- Outer link of a palletizing arm. Datum: elbow axis, x toward the wrist, z from the middle plane.
- Elbow, x = 0: two taper bearings 80 × 140 × 28.25 with 12 mm seals, between fork ears whose inner faces are at z = ±95.
- Wrist, x = 1,350: two taper bearings 50 × 90 × 21.75 with 8 mm seals, between ears at ±94.
- Tail, x = −490: a 45 mm pin carries a drive rod 56 mm thick.
- A 44 mm cable bundle crosses the elbow on the middle plane and runs to the wrist. It must be reachable. Two clamps hold it inside the −z wall, at (x, y) = (350, 176) and (1,130, 46), each by two M6 screws 24 mm apart.
- Equipment: at the same two places, on the outside of both side walls, two M12 threads 40 mm apart.
- Loads: at the wrist 2.5 kN down and 10 kN outward; at the tail 20 kN at rest, 66 kN at the drive's peak.
- Facing bores are cut in separate set-ups.
- Mass counts: another link carries it. 400 a year.

Bending peaks at the elbow, between the loads at wrist and tail, so the arm is deepest there and tapers both ways. It is a hollow box with 14 mm walls, sand cast in A356 round one main core, with a small one for the tail's fork. Aluminium keeps the mass down, and the hollow carries the cables.

Two slots of 228 by 58 mm through both side walls support the main core and later give access to the bundle. At the elbow and wrist a 72 mm gap between the bearing walls lets the cables cross the axes. The tail's fork has the same gap, 8 mm clear of the rod on each side.

The bearing seats are blind and bored from each side, with faces at ±89 that clear the ears by 5 to 6 mm. A 30 mm bore through each seat's floor lets the second side be clocked to the first. A cup plug then shuts it, so that the grease stays with the bearing.

The model, in build123d:

```python
"""Upper arm."""

import math
from collections import namedtuple
from functools import cache
from build123d import *

Hub = namedtuple("Hub", "x y r")
UPPER_L = 1350
CRANK_L = 490
STOCK = 4  # on cast faces that are machined
DRAFT = 0.02  # 1.15 degrees
LEAD = 1  # lead-in chamfer
SEAT_FIT = 0.04  # a bearing's seat is bored so much under its outer ring
PLUG_D = 14  # M14 x 1.5, only for the table of pitches
LATCH_THREAD = 22  # M22 x 1.5, likewise
PITCH = {3: 0.5, 4: 0.7, 5: 0.8, 6: 1, 8: 1.25, 10: 1.5, 12: 1.75, PLUG_D: 1.5, 16: 2, 20: 2.5, LATCH_THREAD: 1.5, 24: 3}
CLEAR = {3: 3.4, 4: 4.5, 5: 5.5, 6: 6.6, 8: 9, 10: 11, 12: 13.5, 16: 17.5, 20: 22, 24: 25}
TOOLING_D = 6.6  # holes by which castings are screwed to the mill's plate
HARNESS_SCREWS = 24
CLEVIS_HALF, CLEVIS_GAP, CLEVIS_R, CLEVIS_BORE = 80, 36, 56, 45
UPPER_HALF, UPPER_WALL, UPPER_FACE, UPPER_GAP = 84, 14, 89, 36
UPPER_OUTLINE = [Hub(0, 0, 96), (135, 32, 70), (400, 72, 400), Hub(UPPER_L, 0, 66), (480, 262, 1500), (-70, 330, 230), Hub(-CRANK_L, 0, CLEVIS_R), (-190, 35, 120)]
UPPER_ROOM = [(-318, 14, 16), (-175, 54, 60), (0, 112, 100), (170, 56, 60), (400, 85, 400), (1275, -42, 16), (1275, 70, 16), (480, 249, 1500), (-66, 316, 218), (-408, 102, 16)]
UPPER_SLOTS, SLOT_L, SLOT_W = [(85, 212, -3), (528, 160, -9)], 228, 58
UPPER_STEP, UPPER_STEP_HALF = [(222, 50, 6), (280, 44, 6), (284, 76, 6), (222, 66, 6)], 70  # on the underside, by the elbow
UPPER_PADS, UPPER_PAD, UPPER_PAD_Z, PAD_HOLES = [(1130, 46), (350, 176)], (42, 80, 20), UPPER_HALF + 3, 40
CLAMP_HOLES = [(x, y + way * PAD_HOLES / 2) for x, y in UPPER_PADS for way in (-1, 1)]
ELBOW_BEARING = (80, 140, 28.25, 22)
ELBOW_SEAL = (90, 140, 12)
WRIST_BEARING = (50, 90, 21.75, 17)
WRIST_SEAL = (60, 90, 8)
SIGHT_D = 30
CAP_D = 76
FLIP = Rot(180, 0, 0)
CENTRE = [(0, 0)]


def pair(at, dx):
    return [(at[0] - dx / 2, at[1]), (at[0] + dx / 2, at[1])]


def near(z, x=0, y=0):
    """A face that looks along +z."""
    return Pos(x, y, z)


def far(z, x=0, y=0):
    """A face that looks along -z."""
    return Pos(x, y, z) * FLIP


def arcs_of(outline):
    """Centre, signed radius and the headings in and out, for each corner or hub of an outline."""
    def heading(a, b):
        ra, rb = (p.r if isinstance(p, Hub) else 0 for p in (a, b))
        return math.atan2(b[1] - a[1], b[0] - a[0]) - math.asin((rb - ra) / math.dist(a[:2], b[:2]))

    arcs = []
    for before, here, after in zip(outline[-1:] + outline, outline, outline[1:] + outline[:1]):
        x, y, r = here
        start = heading(before, here)
        turn = (heading(here, after) - start) % math.tau
        if not isinstance(here, Hub):
            turn = (turn + math.pi) % math.tau - math.pi
            r = math.copysign(r, turn)
            x, y = x - r / math.cos(turn / 2) * math.sin(start + turn / 2), y + r / math.cos(turn / 2) * math.cos(start + turn / 2)
        arcs.append((x, y, r, start, start + turn))
    return arcs


def contour(outline, z=0, inset=0):
    arcs = [[Vector(x + (r - inset) * math.sin(t), y - (r - inset) * math.cos(t), z) for t in (a, (a + b) / 2, b)] for x, y, r, a, b in arcs_of(outline)]
    return Wire([edge for arc, after in zip(arcs, arcs[1:] + arcs[:1]) for edge in (Edge.make_three_point_arc(*arc), Edge.make_line(arc[2], after[0]))])


def oblong(w, h, r, x=0, y=0):
    return [(x - w / 2, y - h / 2, r), (x + w / 2, y - h / 2, r), (x + w / 2, y + h / 2, r), (x - w / 2, y + h / 2, r)]


def both(levels):
    return [(-z, inset) for z, inset in levels[:0:-1]] + levels


def drafted(half):
    return both([(0, 0), (half, half * DRAFT)])


def slab(outline, levels, edge=0):
    """An outline lofted through its levels; every edge but the parting line is rounded."""
    body = Solid.make_loft([contour(outline, z, inset) for z, inset in levels], ruled=True)
    rims = [e for e in body.edges() if any(inset and abs((e @ 0).Z - z) + abs((e @ 1).Z - z) < 0.001 for z, inset in levels)]
    return body.fillet(edge, rims) if edge else body


def spun(profile):
    """A body of revolution about z, from (radius, z) points."""
    return Solid.revolve(Face(Wire.make_polygon([(r, 0, z) for r, z in profile])), 360, Axis.Z)


def boss(r, root, tip, at=(0, 0)):
    """A cast boss or core print along z: radius r at its tip, with draft."""
    return Pos(*at) * Rot(0, 0, 100) * spun([(0, root), (r + abs(tip - root) * DRAFT, root), (r, tip), (0, tip)])


def blend(builder, radius):
    """Fillets the seam that the last feature left."""
    fillet(builder.edges(Select.NEW), radius)


Cut = namedtuple("Cut", "kind face at d depth inner lead", defaults=(0, 0))


def faced(face, d, stock=STOCK, at=CENTRE, inner=0):
    return Cut("face", face, at, d, stock, inner)


def bored(face, d, depth, inner=0, at=CENTRE, lead=LEAD):
    return Cut("bore", face, at, d, depth, inner, lead)


def drilled(face, d, depth, at=CENTRE, sink=0):
    return Cut("drill", face, at, d, depth, 0, sink and (sink - d) / 2)


def tapped(face, d, depth, at=CENTRE):
    return Cut("tap", face, at, d, depth, round(d - PITCH[d], 2))


def drill_depth(cut):
    return cut.depth + (3 * PITCH[cut.d] if cut.kind == "tap" else 0)


def cutter(cut):
    """The metal that one feature takes away."""
    r, inner, depth, lead = cut.d / 2 if cut.kind != "plane" else 0, cut.inner / 2, cut.depth, cut.lead
    mouth = [(r, -lead), (r + lead, 0), (r + lead, 1), (0, 1)] if lead else [(r, 3), (0, 3)]
    if cut.kind == "plane":
        return Pos(-cut.d[0] / 2, -cut.d[1] / 2) * Solid.make_box(*cut.d, depth + 1)
    if cut.kind == "face":
        return Solid.make_cylinder(r, depth + 1)
    if cut.kind == "recess":
        return Pos(0, 0, -depth) * Solid.make_cylinder(r, depth)
    if cut.kind == "bore":
        return spun([(0, -depth), (r, -depth), *mouth])
    if cut.kind in ("spigot", "groove"):
        return spun([(inner, -depth), (r, -depth), (r, 0), *([(inner - lead, 0), (inner, -lead)] if lead else [(inner, 0)])])
    core, deep = inner or r, drill_depth(cut)
    point = [(0, -deep - core * math.tan(math.radians(31 if cut.kind == "ream" else 20))), (core, -deep)]
    return spun(point + ([(core, -depth)] if deep > depth else []) + ([(r, -depth)] if inner else []) + mouth)


def spots(cut, lift=0):
    """A place on each of a feature's holes, lift above its face."""
    return [cut.face * Pos(x, y, lift) for x, y in cut.at]


def machine(cuts):
    """Cuts the named features from the part being built."""
    for cut in cuts.values():
        add([place * cutter(cut) for place in spots(cut)], mode=Mode.SUBTRACT, clean=False)


SIDES = {"near": Location(), "far": FLIP}


def clevis_cuts(x):
    return {name: cut for side, turned in SIDES.items() for name, cut in (
        (f"{side} clevis face", faced(turned * near(CLEVIS_HALF, x), CAP_D + 4)),
        (f"{side} clevis bore", bored(turned * near(CLEVIS_HALF, x), CLEVIS_BORE, CLEVIS_HALF - CLEVIS_GAP + 4)))}


def seat_depth(bearing, seal):
    return seal[2] + 1 + bearing[2]


def pivot_cuts(name, face, bearing, seal, cored=0):
    """A blind seat for a taper bearing behind its seal."""
    depth = seat_depth(bearing, seal)
    return {f"{name} face": faced(face, bearing[1] + 36, inner=cored),
            f"{name} bearing seat": bored(face, bearing[1] - SEAT_FIT, depth, cored),
            f"{name} relief": faced(face * near(-depth - 2), bearing[1] - 16, 9 if cored else 2),
            f"{name} sight bore": bored(face * near(-depth - 2), SIGHT_D, UPPER_FACE - depth - UPPER_GAP - 1)}


UPPER_ARM_TOOLING = {"pilots": drilled(near(UPPER_PAD_Z), TOOLING_D, 23, CLAMP_HOLES), "far pilots": drilled(far(-UPPER_PAD_Z), TOOLING_D, 23, [(x, -y) for x, y in CLAMP_HOLES])}
UPPER_ARM_CUTS = {
    **clevis_cuts(-CRANK_L),
    **{name: cut for side, turned in SIDES.items() for name, cut in {
        **pivot_cuts(f"{side} elbow", turned * near(UPPER_FACE), ELBOW_BEARING, ELBOW_SEAL, ELBOW_BEARING[1] - 12),
        **pivot_cuts(f"{side} wrist", turned * near(UPPER_FACE, UPPER_L), WRIST_BEARING, WRIST_SEAL)}.items()},
    **{f"equipment threads {k + 1}": tapped(pilot.face, 12, UPPER_WALL + 7, pilot.at) for k, pilot in enumerate(UPPER_ARM_TOOLING.values())},
    "clamp screw holes": drilled(far(-UPPER_PAD_Z), CLEAR[6], UPPER_WALL + 5, [hole for x, y in UPPER_PADS for hole in pair((x, -y), HARNESS_SCREWS)]),
}


@cache
def upper_arm_skin():
    with BuildPart() as skin:
        add(slab(UPPER_OUTLINE, drafted(UPPER_HALF), 20))
        add(slab(UPPER_STEP, drafted(UPPER_STEP_HALF), 3))
        for way in (-1, 1):
            add([boss(r, way * 40, way * (UPPER_FACE + STOCK), (x, 0)) for x, r in ((0, 86), (UPPER_L, 58))])
            blend(skin, 4)
            add(boss(ELBOW_BEARING[1] / 2 - 6, way * 100, way * 54), mode=Mode.SUBTRACT)
            add([slab(oblong(*UPPER_PAD, *at), [(way * (UPPER_HALF - 3), -3), (way * UPPER_PAD_Z, 1)]) for at in UPPER_PADS])
    return skin.part


@cache
def upper_arm_core():
    with BuildPart() as core:
        add(slab(UPPER_ROOM, drafted(UPPER_HALF - UPPER_WALL), 10))
        add(slab([(-110, -150, 20), (210, -150, 20), (210, 150, 20), (-175, 150, 20), (-175, 48, 20), (-110, -25, 20)], drafted(UPPER_GAP), 10))  # the cables cross the elbow here
        add(slab(oblong(260, 260, 20, UPPER_L + 10), drafted(UPPER_GAP), 10))
        add(slab([(-600, -110, 20), (-250, -110, 20), (-345, 20, 40), (-480, 150, 20), (-600, 150, 20)], drafted(CLEVIS_GAP), 10))
        for x, y, angle in UPPER_SLOTS:
            add(Pos(x, y) * Rot(0, 0, angle) * slab(oblong(SLOT_L + 3, SLOT_W + 3, SLOT_W / 2), drafted(UPPER_HALF + 40)))
    return core.part


def heading(place, local=(0, 0, 1)):
    return [round(c, 6) + 0.0 for c in ((place * Pos(*local)).position - place.position).normalized()]


with BuildPart() as arm:
    add(upper_arm_skin())
    add(upper_arm_core(), mode=Mode.SUBTRACT)
    machine(UPPER_ARM_CUTS)

result = arm.part
```
